A lathe's main spindle carries its chuck on an ISO 702-1 A2-6 nose. One button bridges the joint and takes the torque if the chuck slips under its bolts.

- Spindle side: a bore 19.05 H8, 5 mm deep from the nose face, its centre 66.7 mm from the spindle axis. An M6 thread runs on for 11 mm behind the bore's floor.
- Chuck side: the button reaches 5 mm past the nose face into a matching hole in the chuck. Nothing may stand out further.
- Load: 150 N m about the spindle axis, which is 2.25 kN across the button.
- Chucks are changed by hand and get pushed onto the button slightly out of line.
- Coolant and chips reach the nose. Top speed is 4,500 rpm.
- 400 a year.

The button is a short pin in shear, so I turn it from C45 bar, 19.01 in diameter and 10 long: half in the spindle, half in the chuck. The 0.04 of play lets it go in by hand.

An M6 cap screw holds it. The counterbore is 11 wide and 6.5 deep, so the 6 mm head lies 0.5 below the end and can't touch the chuck. That leaves 3.5 of floor under the head, and a 12 mm screw still has 8.5 in the thread.

The counterbore passes the nose face, so the shear section there is only a ring, 19 outside and 11 inside: 2,250 N / 189 mm² = 12 MPa. Strength is therefore no issue, but bruising is. The button is hardened to 48 HRC and then ground. The counterbore's floor has a 0.5 radius, because a sharp corner could crack in the water quench. Chamfers of 0.8 on both ends guide it into the spindle and the chuck onto it.

The part in build123d (millimetres):

```python
"""Drive button. z = 0 is its end in the chuck; the nose face lies at z = -5, and the spindle below it."""

from build123d import *

SLIP = 0.04  # play of the button in its bore, on the diameter
CLEARANCE = {4: 4.5, 5: 5.5, 6: 6.6, 8: 9, 14: 16}
HEAD = {4: 7, 5: 8.5, 6: 10, 8: 13}
BUTTON_D, BUTTON_PROUD, BUTTON_SUNK, BUTTON_SINK, BUTTON_ROOT_R = 19.05, 5, 5, 6.5, 0.5
DOWN = (Align.CENTER, Align.CENTER, Align.MAX)


def sunk(d, sink, depth):
    """Counterbore and clearance hole for a cap screw, below z = 0."""
    with BuildPart() as hole:
        Cylinder((HEAD[d] + 1) / 2, sink, align=DOWN)
        Cylinder(CLEARANCE[d] / 2, depth, align=DOWN)
    return hole.part


with BuildPart() as button:
    Cylinder((BUTTON_D - SLIP) / 2, BUTTON_PROUD + BUTTON_SUNK, align=DOWN)
    chamfer(button.edges().filter_by(GeomType.CIRCLE), 0.8)
    add(sunk(6, BUTTON_SINK, BUTTON_PROUD + BUTTON_SUNK), mode=Mode.SUBTRACT)
    floor = button.edges().filter_by(GeomType.CIRCLE).filter_by_position(Axis.Z, -BUTTON_SINK - 0.1, -BUTTON_SINK + 0.1)
    fillet(floor.sort_by(SortBy.RADIUS)[-1], BUTTON_ROOT_R)

result = button.part
```
